- Task: push a toothed blade round, one tooth at each squeeze of a handle.
- Datum: blade pivot; x right, y up; z = 0 is the back plate's face.
- Rim: radius 74.8 mm, from z = 0.1 to 5.6, 185 saw teeth to the circle, pushed anticlockwise. Driven flanks lean 3° from the radius, the others 57°; gaps have 0.35 mm root radii.
- Pawl pin: 5.97 mm, 9 mm from the handle pin's axis, heading -86° with the handle open and -53.5° with it shut. A larger collar on it starts at z = 5.2.
- Handle pin: 8 mm, at (7.5, -93). Lock stem: 5.9 mm, at (26, -93.5). Both cross the pawl's plane.
- Teeth should engage near heading -59°.
- Holding pawl: keeps the rim from turning back between squeezes. Its middle tooth seats at heading -44.7°.
- Thrust: up to 8.2 kN, and 6.2 kN at the end of each squeeze.
- It must leave the rim by itself as the handle opens fully.
- A 0.8 mm spring wire hooks in 7.7 mm from the pin's axis. Its other leg lies against a 4 mm pin in the handle, at (7.7, -114.6) when the pawl pin is at heading -63°.
- Greased, some grit. 10,000 a year.

The engagement point is 45 mm from the eye, and the line between them points about 23° inward of the rim's tangent. Load therefore pulls the pawl into the teeth.

It is 5 mm thick and has four teeth with a 0.55 mm bite. At the end of a squeeze the tangential force is 5.7 kN, or 520 MPa on the flanks; a single tooth would see over 2,000 MPa. The rim turns under the pawl during the stroke, so the row is toed in by 1.2° to lie square at the end. At the start it is 2.5° out of square, and each tooth behind the leading one bites 0.11 mm less. The 8.2 kN thrust, 7.4 kN along the tangent, then puts an average of about 970 MPa on the flanks. That is their highest load, and steel of 52 HRC yields near 1,500 MPa.

The eye's outer radius is 4.8 mm, which leaves 0.2 mm to the handle pin. The body bends round that pin and the lock stem. Next to the eye, a flank 2.25 mm off the centre line meets the handle pin 3° before full opening and levers the teeth out.

The single outline suits blanking from 42CrMo4. The teeth are broached with 0.25 mm root radii, then the pawl is hardened to 52 HRC.

The model, in CadQuery:

```python
"""Drive pawl, drawn along x from its eye, with its back at z = 0; in the tool the eye is on the pawl pin and the back at z = 0.1.

Places in the tool are taken from the blade pivot, with the handle locked: the pawl pin is then at heading -63, and handle angles count from there.
"""

import math

import cadquery as cq


def at(x, y, angle=0):
    return cq.Location((x, y, 0), (0, 0, 1), angle)


def moved(place, point):
    return cq.Vector((place * cq.Location(point)).toTuple()[0])


def polar(radius, angle):
    return cq.Vector(radius * math.cos(math.radians(angle)), radius * math.sin(math.radians(angle)))


def heading(way):
    return math.degrees(math.atan2(way.y, way.x))


PIVOT = cq.Vector(7.5, -93)
RIM_R, TEETH = 74.8, 185
TOOTH_ANGLE = 360 / TEETH
FACE, RAMP = 3, -57  # lean from the radius of the flank that the pawls push, and of the one they slide over
TOOTH_DEPTH = 1.15
BROACH_D = 16  # depth of the bars that cut the teeth
MOVING_AT = at(PIVOT.x, PIVOT.y, -6)
PAWL_T = 5
PAWL_PIN_D = 6
TOOTH_BITE = 0.55
PAWL_ROOT_R = 0.25
CRANK, CRANK_ANGLE = 9, -63  # from the handle pin to the pawl pin
DRIVE_EYE = PIVOT + polar(CRANK, CRANK_ANGLE)
DRIVE_EYE_R = 4.8
DRIVE_TEETH = 4
LIFT_FLANK = 2.25  # meets the handle pin 3 degrees before the handle is fully open
HOLD_TIP = 45.3
DRIVE_TIP = HOLD_TIP - 7.5 * TOOTH_ANGLE
MESH = 2.5  # handle angle at which both pawls are seated: a squeeze carries a tooth 0.6 past the holding pawl, and the drive pawl returns 0.45 behind the next
TOE_IN = 1.2  # of the drive pawl's row of teeth, which then lies square on the rim at the end of a squeeze
DRIVE_LIFT = -0.4  # locked, it rides on the ramps
MESH_EYE = PIVOT + polar(CRANK, CRANK_ANGLE + MESH)
DRIVE_HEADING = heading(polar(RIM_R, DRIVE_TIP - 90) - MESH_EYE)
DRIVE_SEATED = at(MESH_EYE.x, MESH_EYE.y, DRIVE_HEADING)
DRIVE_RIM = DRIVE_SEATED.inverse * at(0, 0, DRIVE_TIP) * at(0, -RIM_R, TOE_IN) * at(0, RIM_R)
DRIVE_AT = at(DRIVE_EYE.x, DRIVE_EYE.y, DRIVE_HEADING + DRIVE_LIFT)
GUIDE_PIN_D = 4
GUIDE_EYE = cq.Vector(2.5, -21.5)
GUIDE_FROM = moved(MOVING_AT, GUIDE_EYE)
PAWL_SPRING = (0.8, 4.1, 805, 6.5, 15)
HOOK_PLAY = 1


def spring_place(spring, axis, rest, rest_d):
    """A pawl spring round its axis, turned so that its straight leg lies against a pin."""
    wire, coil_r, turn, *_ = spring
    way = rest - axis
    leg = heading(way) + math.degrees(math.asin((coil_r + wire / 2 + rest_d / 2) / way.Length))
    return at(axis.x, axis.y, leg - 90 - turn)


def hook_hole(spring, spring_at, pawl_at):
    """Size and place of the hole in a pawl, on whose wall the spring's hook bears."""
    wire, coil_r, _, hook_leg, _ = spring
    hook = cq.Vector(coil_r, -hook_leg)
    centre = hook + polar(HOOK_PLAY / 2, heading(hook) - 90)
    return wire + HOOK_PLAY, moved(pawl_at.inverse * spring_at, centre)


DRIVE_SPRING_AT = spring_place(PAWL_SPRING, DRIVE_EYE, GUIDE_FROM, GUIDE_PIN_D)
DRIVE_HOOK = hook_hole(PAWL_SPRING, DRIVE_SPRING_AT, DRIVE_AT)


def corner(point, radius=0):
    return (point.x, point.y, radius)


def placed(place, *corners):
    return [corner(moved(place, cq.Vector(x, y)), radius) for x, y, radius in corners]


def rounded(corners):
    """An open line through corners (x, y) or (x, y, radius), with sharp ends."""
    line = cq.Workplane("XY").moveTo(*corners[0][:2])
    for before, here, after in zip(corners, corners[1:], corners[2:]):
        x, y, radius = (*here, 0)[:3]
        if radius == 0:
            line = line.lineTo(x, y)
            continue
        tip = cq.Vector(x, y)
        back = (cq.Vector(*before[:2]) - tip).normalized()
        on = (cq.Vector(*after[:2]) - tip).normalized()
        half = back.getAngle(on) / 2
        start = tip + back * (radius / math.tan(half))
        middle = tip + (back + on).normalized() * (radius / math.sin(half) - radius)
        end = tip + on * (radius / math.tan(half))
        line = line.lineTo(start.x, start.y).threePointArc((middle.x, middle.y), (end.x, end.y))
    return line.lineTo(*corners[-1][:2])


def flank(angle, lean, depth, radius=0):
    """A corner on one flank of the tooth gap that lies so many degrees from straight down."""
    point = cq.Vector((TOOTH_DEPTH - depth) * math.tan(math.radians(lean)), depth - RIM_R)
    return corner(moved(at(0, 0, angle), point), radius)


def pawl_nose(rim, teeth):
    """Corners of the pad in which a pawl's teeth are broached, with stock over their crests."""
    half = (teeth - 1) * TOOTH_ANGLE / 2
    pad = ((half + 1, 4, 3), (half + 1.2, -TOOTH_BITE - 0.5, 1), (-half - 1, -TOOTH_BITE - 0.5, 1))
    return placed(rim, *[corner(polar(RIM_R + out, angle - 90), radius) for angle, out, radius in pad])


def pawl_broach(rim, teeth):
    """What the broach takes off the pad: it forms flanks, roots and crests, and runs out at both ends."""
    angles = [(k - (teeth - 1) / 2) * TOOTH_ANGLE for k in range(teeth)]
    root = TOOTH_DEPTH - math.radians(TOOTH_ANGLE) * RIM_R / (math.tan(math.radians(FACE)) - math.tan(math.radians(RAMP)))
    saw = [c for a in angles for c in (flank(a, RAMP, TOOTH_BITE), flank(a, FACE, TOOTH_BITE), flank(a, FACE, root, PAWL_ROOT_R))]
    first, last = angles[0] - 3 * TOOTH_ANGLE, angles[-1] + 2 * TOOTH_ANGLE
    corners = [flank(first, 0, BROACH_D), flank(first, 0, root), flank(angles[0], RAMP, root), *saw, flank(last, 0, root), flank(last, 0, BROACH_D)]
    return rounded(placed(rim, *corners)).close().extrude(PAWL_T)


def drive_outline():
    """It bends round the handle pin and the lock stem. The ground flank behind the eye meets the pin as the handle opens fully, which lifts the pawl off the rim."""
    upper = LIFT_FLANK
    neck_r = 2  # between the flank and the eye
    neck_y = upper + neck_r
    neck_x = math.sqrt((DRIVE_EYE_R + neck_r) ** 2 - neck_y**2)
    share = DRIVE_EYE_R / (DRIVE_EYE_R + neck_r)
    return (
        rounded([(0, -DRIVE_EYE_R), (6.5, -DRIVE_EYE_R, 10), (13, -2.6, 10), (22, -2.6, 20), (40, -4.5, 20), *pawl_nose(DRIVE_RIM, DRIVE_TEETH),
                 (15, 4.5, 10), (9.5, upper, 4), (neck_x, upper)])
        .tangentArcPoint((neck_x * share, neck_y * share), relative=False)
        .threePointArc((-DRIVE_EYE_R, 0), (0, -DRIVE_EYE_R))
        .close()
    )


def pawl(outline, broach, eye_d, hook_d, hook):
    eye = cq.Workplane("XY").circle(eye_d / 2).extrude(PAWL_T)
    hook_cut = cq.Workplane("XY").center(hook.x, hook.y).circle(hook_d / 2).extrude(PAWL_T)
    return outline.extrude(PAWL_T).cut(broach).cut(eye).cut(hook_cut)


result = pawl(drive_outline(), pawl_broach(DRIVE_RIM, DRIVE_TEETH), PAWL_PIN_D, *DRIVE_HOOK)
```
